Two plate uprights of a welding positioner must stand a fixed distance apart, because that distance sets the end play of the cradle hung between them. Three equal rods do this job.

The uprights' inner faces are 354 mm apart. A 2 mm washer, chosen at assembly, goes between each upright and the rod's end. From outside, an M10 × 25 screw passes a 2 mm washer, the 5 mm upright and the inner washer at each end. The washers have a 10.5 mm bore and are 20 mm across.

The loaded cradle hangs inside the uprights and pulls their tops together, which puts up to about 1 kN of compression on the upper rod. The shop is dry but dusty. Quantity: 1,800 a year.

Length is the size that matters here: 354 less two 2 mm washers gives 350 mm between faces. The washers then take up what the welded uprights are out.

The load does not settle the diameter. On 18 mm bar, 1 kN is only about 6 MPa at the tapped ends. The thread does: 18 mm leaves 4 mm of wall round M10, and the end still sits inside the 20 mm washer.

Each screw reaches 25 − 2 − 5 − 2 = 16 mm into the rod. The thread is 20 mm deep in a hole drilled to 25 mm, so the screw clamps before it runs out of thread.

The rod is bright bar in free-cutting steel, faced, chamfered 0.5 mm and tapped at both ends, then blackened. Nothing is welded to it, so the poor weldability of this steel does no harm.

The model, in OpenSCAD:

```openscad
// Tie rod.

$fn = 96;

WASHER_T = 2;  // M10, ISO 7089
EDGE = 0.5;  // lead-in and broken edges
WEB_X = 177;  // inner face of each upright
ROD_D = 18;
ROD_L = 2 * (WEB_X - WASHER_T);  // the washers at their ends are chosen to set the cradle's end play
ROD_THREAD = 20;

eps = 0.01;

module chamfered_rod(d, l, c) {
    hull() {
        cylinder(d = d, h = l - 2 * c, center = true);
        cylinder(d = d - 2 * c, h = l, center = true);
    }
}

// Hole down from the rod's upper end
module end_hole(d, depth) {
    translate([0, 0, ROD_L / 2 - depth])
        cylinder(d = d, h = depth + eps);
}

module rod() {
    difference() {
        chamfered_rod(ROD_D, ROD_L, EDGE);
        for (end = [0, 1])
            mirror([0, 0, end]) {
                end_hole(10, ROD_THREAD);  // M10
                end_hole(8.5, ROD_THREAD + 5);
            }
    }
}

rod();
```
